When current is off, a finger must be able to lift a solenoid valve's plunger by 0.5 mm, and it must stay lifted. The plunger ends in a round rim, 8.6 mm across, pressed toward its seat by under 2 N. A cross bore for the override has its axis 0.8 mm beyond the resting rim's face, toward the seat, and 2 mm below the plunger's axis. It starts at the housing's side, 17.5 mm from the plunger's axis, and tapers from 4.47 mm wide just inside its flared mouth to 4.3 mm at 7.5 mm, then from 2.74 mm there to 2.68 mm at the rim. Pilot air must not leak out along it. A fixed 1.5 mm pin crosses the wide part 11 mm from the plunger's axis, its centre 2.1 mm below the bore's. Two pegs outside allow a lever 3 mm wide 75° of turn, from 30° off straight down, on the side to which the plunger lifts, to 45° on the other.

A cam on a shaft, moulded in one piece with its lever, needs no other moving part. Acetal turns easily in the housing.

The cam is 2.6 mm round, with a flat 0.5 mm from its axis. With the flat toward the rim there is 0.8 − 0.5 = 0.3 mm of clearance. With the round there, the rim rises 1.3 − 0.8 = 0.5 mm. The flat spans 67° to each side of its middle, so 75° of turn brings the round under the rim. The plunger then presses straight at the axis and cannot turn the cam back.

An O-ring with 1 mm cord sits on the thin shaft at the step in the bore, squeezed by 15%. Outside it, a 4.2 mm journal has a groove 1.7 mm wide for the pin, which lets the shaft turn but not slide out. The lever is 16 mm long and 3 mm wide.

The part in CadQuery (millimetres):

```python
"""Override. Off, its flat clears the plunger by 0.3; on, the plunger rests on the round and can't turn it back.

Drawn off: z runs outward along the shaft from the cam's tip, 2 mm from the plunger's axis; the rim is toward -x, and y is up.
CAM_TIP and PIN_AT are measured from the plunger's axis.
"""

from math import radians, tan
import cadquery as cq

CAM = 2.6
CAM_FLAT = 0.5
CAM_TIP = -2
CAM_L = 7
JOURNAL = 4.2
LEVER_L = 16
LEVER_W = 3
LEVER_H = 4
LEVER_Z = 15.6
LEVER_OFF = -30
PIN = 1.5
PIN_AT = (-11, -4.1)
PIN_GROOVE = (CAM, CAM_TIP - PIN_AT[0] - PIN / 2, CAM_TIP - PIN_AT[0] + PIN / 2 + 0.2)


def spin(line):
    """Revolves (diameter, z) points, closed to the axis."""
    line = [(0, line[0][1]), *line, (0, line[-1][1])]
    section = cq.Workplane("XZ").polyline([(d / 2, z) for d, z in line]).close()
    return section.revolve(360, (0, 0), (0, 1))


def groove(root, z0, z1):
    return cq.Workplane("XY", origin=(0, 0, z0)).circle(JOURNAL).circle(root / 2).extrude(z1 - z0)


shaft = (
    spin([(CAM, 0), (CAM, CAM_L), (JOURNAL, CAM_L), (JOURNAL + 0.16, LEVER_Z)])
    .cut(groove(*PIN_GROOVE))
    .cut(cq.Workplane("XY").box(CAM, CAM, 3, centered=(False, True, False)).translate((-CAM_FLAT - CAM, 0, 0)))
)

arm = (
    cq.Workplane("XY", origin=(0, 0, LEVER_Z))
    .transformed(rotate=(0, 0, LEVER_OFF - 90))
    .center(LEVER_L / 2, 0)
    .slot2D(LEVER_L, LEVER_W)
    .extrude(LEVER_H, taper=1)
)
lever = (
    cq.Workplane("XY", origin=(0, 0, LEVER_Z))
    .circle(2.7)
    .extrude(LEVER_H, taper=1)
    .union(arm)
    .faces(">Z")
    .edges()
    .fillet(0.4)
)

socket = spin([(2 - 2 * LEVER_H * tan(radians(1)), LEVER_Z), (2, LEVER_Z + LEVER_H)])

result = shaft.union(lever).cut(socket)
```
